Upper skin for the right wing panel of a 3.2 m flying wing, 300 a year. x runs outboard from the aircraft's centre line, y aft.

It reaches from the seam at x = 335 (chord 721 mm, 56 mm high) to the tip at x = 1600 (chord 86, height 2), and is bonded to the lower skin along the chord plane. ABS ribs, at most 177 mm apart, and ABS stringers support it. Suction reaches 400 Pa. The panel warms by 35 K in the sun.

The elevon's hinge line runs from (1030, 611) to (1512, 817); everything behind it belongs to the elevon. From above one must reach:
- four 2.2 mm hinge screws, 11 mm ahead of that line, at (1066.3, 614.6), (1226.3, 683), (1289.3, 709.9) and (1482.3, 792.4);
- 6 mm servo bosses at (1058.5, 524.6) and (1052, 562);
- latch threads at (345.5, 125) and (345.5, 383);
- 17.4 mm plugs at (470, 255) and (1380, 665).

Keep it light and cheap.

Ribs and stringers are ABS, so the skin is too, and the panel grows as one. It is vacuum-formed over a plug, routed and painted. A laminate would be lighter, but costs hand work on every panel.

The skin is 0.8 mm thick, which weighs 0.8 × 1.05 = 0.84 kg/m². It can be that thin because ribs and stringers divide it into small fields. It is thinned toward the trailing edge to give the bond with the lower skin a land.

One cut-out takes the elevon. Its front edge lies 1 mm ahead of the hinge line, with 2.2 mm corner radii. The other openings follow what they serve: 3 mm for the hinge screws, 6.5 for the servo bosses, 4 for the latch threads and 18 for the plugs. All are cut from above while the skin is trimmed, so they sit true to the outline.

The model, in CadQuery:

```python
"""Right upper skin.

It is drawn as the left one and then mirrored, so it lies at negative x: outboard is -x here. z is up from the chord plane.
"""

import math
import cadquery as cq

HALF_SPAN, SEAM, SEAM_GAP = 1600, 335, 1.5
LEADING = [(0, -35), (100, -27), (200, -9), (335, 32), (450, 86), (600, 158), (800, 249), (1000, 337), (1200, 425), (1280, 465),
           (1360, 516), (1440, 580), (1520, 648), (1560, 685), (1582, 715), (1594, 745), (1600, 780)]
TRAILING = [(0, 841), (100, 835), (200, 811), (335, 753), (460, 676), (545, 624), (600, 602), (665, 594), (760, 606), (860, 630),
            (1032, 684), (1270, 770), (1510, 856), (1560, 874), (1582, 881), (1594, 878), (1600, 866)]
CROWN = [(0, 72), (150, 68), (335, 56), (600, 38), (800, 28), (1032, 21.6), (1150, 21), (1270, 19.8), (1350, 18.6), (1430, 16.6),
         (1510, 14), (1560, 10), (1585, 6), (1600, 1.8)]
AIRFOIL = (1.0, 1.0, 0.3)  # fullness at nose, middle and tail
PANEL_SKIN = 0.8
TAIL_LAND = 0.35  # each skin is thinned by this much at the trailing edge, which gives the bond a land
SKIN_JOINT = 0.15
LATCH_YS = {"front": 125, "rear": 383}
LATCH_PITCH = 21
ACCESS_PLUGS = [(470, 255), (1380, 665)]
ACCESS_D = 18
ELEVON_X = (1030, 1512)
ELEVON_Y = (611, 817)
ELEVON_TAIL = 2
HINGE_XS = (1062, 1222, 1285, 1478)
LEAF_HOLE = 11
LEAF_RISES = (2, 1.5, 1.2, 2)
KNUCKLE_R = 1.5
SERVO_BALL = cq.Vector(1087, 556, -15)
ROD_SKEW = 10
SERVO_LUGS = (-26, 12)
LUG_Z = -24
SERVO_ARM = 16
ARM_Z = 2
ARM_T = 3
BALL_STAND = 4.5
FRAME_BOSS = 6


def along(rows, x):
    """The value at span station x, on a smooth curve through the rows."""
    def slope(i):
        if i == 0:
            return 0
        before = rows[i][0] - rows[i - 1][0]
        rate = (rows[i][1] - rows[i - 1][1]) / before
        if i == len(rows) - 1:
            return 1.2 * rate
        after = rows[i + 1][0] - rows[i][0]
        return (rate * after + (rows[i + 1][1] - rows[i][1]) / after * before) / (before + after)

    k = min(sum(row[0] <= abs(x) for row in rows), len(rows) - 1) - 1
    (x0, a), (x1, b) = rows[k], rows[k + 1]
    step, t = x1 - x0, (abs(x) - x0) / (x1 - x0)
    return (1 + 2 * t) * (1 - t) ** 2 * a + t * t * (3 - 2 * t) * b + step * t * (1 - t) * ((1 - t) * slope(k) - t * slope(k + 1))


def spread(a, b, count):
    return [a + (b - a) * k / count for k in range(count + 1)]


def airfoil(s):
    nose, middle, tail = AIRFOIL
    return math.sqrt(s) * (1 - s) * (nose * (1 - s) ** 2 + 2 * middle * s * (1 - s) + tail * s * s)


AIRFOIL_PEAK = max((airfoil(s), s) for s in spread(0, 1, 200))


def chord_ends(x, inset=0):
    """Leading and trailing y at x, inside a skin that is inset thick."""
    lean = math.hypot(1, along(LEADING, abs(x) + 0.5) - along(LEADING, abs(x) - 0.5))
    return along(LEADING, x) + inset * lean, along(TRAILING, x)


def rise(x, s, inner=False):
    """z of the skin at the share s of the chord."""
    peak, peak_at = AIRFOIL_PEAK
    share = airfoil(s) / peak
    skin = 0 if inner else PANEL_SKIN * (share if s < peak_at else 1)
    return (along(CROWN, x) - PANEL_SKIN) * share - TAIL_LAND * s ** 8 + skin


def skin_z(x, y):
    front, back = chord_ends(x)
    return rise(x, min(max((y - front) / (back - front), 0), 1))


def seat(x, y):
    """The place on the outer skin over (x, y), with z pointing out of it."""
    across = cq.Vector(1, 0, skin_z(x + 0.5, y) - skin_z(x - 0.5, y))
    aft = cq.Vector(0, 1, skin_z(x, y + 0.5) - skin_z(x, y - 0.5))
    return cq.Plane((x, y, skin_z(x, y)), across, across.cross(aft))


def skin_curve(x, inner):
    front, back = chord_ends(x, PANEL_SKIN * inner)
    steps = spread(0, 1, 18)
    points = [cq.Vector(x, front + (back - front) * u * u, rise(x, u * u, inner)) for u in steps]
    return cq.Edge.makeSpline(points, parameters=steps)


PANEL_STATIONS = spread(SEAM + SEAM_GAP / 2, 1500, 56)[:-1] + [HALF_SPAN - 100 * u * u for u in spread(1, 0, 15)]


def hinge_y(x):
    return ELEVON_Y[0] + (ELEVON_Y[1] - ELEVON_Y[0]) * (x - ELEVON_X[0]) / (ELEVON_X[1] - ELEVON_X[0])


def through(a, b, c):
    return cq.Plane(a, b - a, (b - a).cross(c - a))


ELEVON_MID = sum(ELEVON_X) / 2
ELEVON_TIP = cq.Vector(ELEVON_MID, along(TRAILING, ELEVON_MID), ELEVON_TAIL / 2)
ELEVON_TOP = through(*(cq.Vector(x, hinge_y(x), skin_z(x, hinge_y(x)) + lift) for x, lift in zip(ELEVON_X, (-0.1, 0.2))), ELEVON_TIP)


def leaf_hole(x, lift):
    """The screw hole of a fixed hinge leaf; these leaves lie on the steeper skin."""
    place = (
        cq.Location(ELEVON_TOP)
        * cq.Location(cq.Vector((x - ELEVON_X[0]) / ELEVON_TOP.xDir.x, 0, KNUCKLE_R))
        * cq.Location(cq.Vector(0, 0, 0), cq.Vector(1, 0, 0), -lift)
        * cq.Location(cq.Vector(0, -LEAF_HOLE, -KNUCKLE_R))
    )
    return place.toTuple()[0][:2]


SKEW = math.radians(ROD_SKEW)
ROD_WAY = cq.Vector(-math.sin(SKEW), math.cos(SKEW), 0)
SERVO_WAY = cq.Vector(math.cos(SKEW), math.sin(SKEW), 0)
SERVO_ORIGIN = SERVO_BALL + cq.Vector(0, 0, SERVO_ARM) - SERVO_WAY * (ARM_Z + ARM_T + BALL_STAND)
SERVO = cq.Plane(SERVO_ORIGIN, ROD_WAY, SERVO_WAY)
FRAME_SCREWS = [SERVO.toWorldCoords((run, 0, LUG_Z)).toTuple()[:2] for run in SERVO_LUGS]


def latch_screw(where):
    return seat(SEAM + 1, LATCH_YS[where]).toWorldCoords((LATCH_PITCH / 2 - 1, 0, 0.15)).toTuple()[:2]


def panel_section(x):
    outer, inner = (skin_curve(x, face) for face in (False, True))
    nose = cq.Edge.makeLine(inner.startPoint(), outer.startPoint())
    tail = cq.Edge.makeLine(inner.endPoint(), outer.endPoint())
    return cq.Wire.assembleEdges([outer, inner, nose, tail])


x0, x1 = ELEVON_X
elevon_opening = (
    cq.Workplane("XY")
    .polyline([(x0, hinge_y(x0) - 1.0), (x1, hinge_y(x1) - 1.0), (x1, hinge_y(x1) + 55), (x0, hinge_y(x0) + 85)])
    .close()
    .extrude(70)
    .edges("|Z")
    .fillet(2.2)
)

holes = (
    cq.Workplane("XY")
    .pushPoints([leaf_hole(x, lift) for x, lift in zip(HINGE_XS, LEAF_RISES)])
    .circle(1.5)
    .pushPoints(FRAME_SCREWS)
    .circle(FRAME_BOSS / 2 + 0.25)
    .pushPoints([latch_screw(where) for where in LATCH_YS])
    .circle(2)
    .pushPoints(ACCESS_PLUGS)
    .circle(ACCESS_D / 2)
    .extrude(70)
)

below_joint = (
    cq.Workplane("XY")
    .box(HALF_SPAN + 100, 1000, 50, centered=False)
    .translate((0, 0, SKIN_JOINT / 2 - 50))
)

part = (
    cq.Workplane(obj=cq.Solid.makeLoft([panel_section(x) for x in PANEL_STATIONS]))
    .cut(below_joint)
    .cut(elevon_opening)
    .cut(holes)
)

result = part.mirror("YZ")
```
